This sheet, stacked 15.4 mm high, makes the iron of a small brushless motor. At 10,000 motors a year, the number needed follows from your sheet thickness.

The stack shrinks into an aluminium bore of 50 H7 and must still be held with the housing at 110 °C. Inside it turns a four-pole rotor, 27.4 mm across, at up to 10,400 rpm; leave a running gap of about 0.5 mm. The peak torque that the stack passes to the housing is 0.45 N m.

Six coils are wound in place, one to a tooth, each with 80 turns of 0.475 mm wire. A needle lays the wire through the slot's mouth. Moulded liners with walls of 1 mm go into the slots from both ends. The sheets are bonded to each other before winding, and the winding may reach 155 °C.

The field in the iron alternates at up to 347 Hz (two pole pairs × 173 turns a second), so thin silicon steel is needed. M270-35A at 0.35 mm takes 44 sheets to a stack, or 440,000 a year, which is work for a progressive die. The strip comes with bonding varnish.

Outside, the sheet measures 50.09 ± 0.015. Steel grows less than aluminium, by about 0.044 on this diameter at 110 °C, so nominally 0.046 of interference is left. The limits set this size: the bore may be 0.025 over size and the sheet, even from a ground carbide die, 0.015 under, which takes 0.040 and leaves at least 0.006 of interference. The peak torque is only 18 N at the rim, so that holds it. A sheet of 50.08 looks tight enough at nominal size, but at the same limits the hot stack would have 0.004 of play. The bore of 28.4 gives the 0.5 gap.

Teeth are 6.2 wide. The yoke behind the slots is 2.9, about half of that, because a tooth's flux splits two ways. The tooth shoes are about 0.9 thick at their tips and thicken toward the tooth, where they carry more flux.

Slot mouths are 2.6 wide, for the needle. Slot corners are rounded by 0.5, which is kinder to the punch and lets the moulded liner follow them.

CAD program (FreeCAD, mm):

```python
"""Stator lamination."""

import math

import FreeCAD as App
import Part
from FreeCAD import Vector

STATOR_D = 50.09  # +-0.015: still tight in a 50 H7 aluminium bore at 110 C
STATOR_BORE = 28.4
SHEET_T = 0.35
SLOTS, TOOTH_W, SLOT_OPENING, SHOE_BACK, YOKE_R = 6, 6.2, 2.6, 15, 22.1


def polar(shape):
    """One copy of the shape per slot, turned about the axis."""
    return [shape.rotated(Vector(0, 0, 0), Vector(0, 0, 1), i * 360 / SLOTS) for i in range(SLOTS)]


def slots(inset):
    """The six slots behind their openings, drawn in by inset."""
    r = YOKE_R - inset
    x_in = SHOE_BACK + inset
    half_tooth = TOOTH_W / 2 + inset
    half_pitch = math.pi / SLOTS

    # corners of the slot on +x, between the flanks of its two teeth
    y_in = (x_in * math.sin(half_pitch) - half_tooth) / math.cos(half_pitch)
    angle = half_pitch - math.asin(half_tooth / r)
    x_out, y_out = r * math.cos(angle), r * math.sin(angle)

    a = Vector(x_in, -y_in, 0)
    b = Vector(x_out, -y_out, 0)
    c = Vector(x_out, y_out, 0)
    d = Vector(x_in, y_in, 0)
    outline = Part.Wire([
        Part.LineSegment(a, b).toShape(),
        Part.Arc(b, Vector(r, 0, 0), c).toShape(),
        Part.LineSegment(c, d).toShape(),
        Part.LineSegment(d, a).toShape(),
    ])
    slot = Part.Face(outline).extrude(Vector(0, 0, SHEET_T))
    corners = [e for e in slot.Edges if abs(e.Vertexes[0].Z - e.Vertexes[-1].Z) > SHEET_T / 2]
    return polar(slot.makeFillet(0.5, corners))


sheet = Part.makeCylinder(STATOR_D / 2, SHEET_T)
sheet = sheet.cut(Part.makeCylinder(STATOR_BORE / 2, SHEET_T))
sheet = sheet.cut(slots(0))
opening = Part.makeBox(2, SLOT_OPENING, SHEET_T, Vector(SHOE_BACK - 0.5 - 1, -SLOT_OPENING / 2, 0))
sheet = sheet.cut(polar(opening))

result = sheet.removeSplitter()
Part.show(result)
```
